The spine of a grab's tine is a box of welded sheet, and its upper end is open where the cylinder's rod enters. We need a small wall that shuts the box there and ties its two sides.

Zero is the outer face of the spine's back sheet, and distances run toward the blade. The blade's outer face is 11.3 mm away. The side plates are 1.5 mm thick and stand 9 mm apart. Each has a slot from 2.6 to 6.8 mm, 1.75 mm wide. The wall lies on the end of the back sheet.

The tine is welded all round and then painted, with heat in both steps. Scrap and wet earth reach the upper face. 1,500 a year.

This is a flat of 1.5 mm S235, the thickness that the slots take with room for cutting error. It is 9 mm wide between the sides and 11.3 mm long, from the back's outer face to the blade, so it covers the end of the back sheet.

A tab 4 mm long reaches out on each side to the full 12 mm. The tabs hold the wall square while it is welded, and they can be welded from outside.

A fully closed box would trap air, which swells in welding and blows through the last bead. So there is a 3 mm vent, its centre 3 mm from the blade's end. Laser cutting makes outline and vent in one pass.

Left open, the vent would lie in the face that wet earth reaches. Water would run in through the 3 mm hole and stand in the box, which has no drain and hardly any paint inside. So a drop of polyurethane sealant shuts the vent, once the paint is baked and the tine is cold. On a warm tine, the air that cools inside would suck the drop in.

The model, in CadQuery:

```python
"""Tine rib. Shuts the spine under the rod's pocket; x runs out from the centre of the back's curve,
so the back's outer face, the brief's zero, lies at x = 35.2, and the blade's at x = 23.9."""

from math import cos, radians, sin
import cadquery as cq

SHELL_T = 1
LIGHT_T = 1.5
VENT_D = 3
SPINE_W = 12
BLADE_CENTRE = (-7, -35.5)
BLADE_R = 27
BACK_CENTRE = (-2, -36)
BACK_R = 36
BACK_FROM = 29
BACK_SUNK = 0.8
TINE_RIB_TAB = (28.5, 32.5)


def polar(centre, radius, angle, on=0.0):
    """A point on a circle, moved on along the tangent, anticlockwise."""
    a = radians(angle)
    return centre[0] + radius * cos(a) - on * sin(a), centre[1] + radius * sin(a) + on * cos(a)


BLADE_OUT = BLADE_R + SHELL_T
SPINE_GAP = SPINE_W - 2 * LIGHT_T
TINE_RIB_FOOT = BLADE_OUT + sum((a - b) * c for a, b, c in zip(BLADE_CENTRE, BACK_CENTRE, polar((0, 0), 1, BACK_FROM)))

rib_end = BACK_R - BACK_SUNK
tab_start, tab_end = TINE_RIB_TAB

tab = (
    cq.Workplane("XY")
    .moveTo((tab_start + tab_end) / 2, 0)
    .rect(tab_end - tab_start, SPINE_W)
    .extrude(LIGHT_T)
)

result = (
    cq.Workplane("XY")
    .moveTo((TINE_RIB_FOOT + rib_end) / 2, 0)
    .rect(rib_end - TINE_RIB_FOOT, SPINE_GAP)
    .moveTo(TINE_RIB_FOOT + VENT_D, 0)
    .circle(VENT_D / 2)  # vents the welded spine; shut with polyurethane sealant after the paint is baked and cold
    .extrude(LIGHT_T)
    .union(tab)
)
```
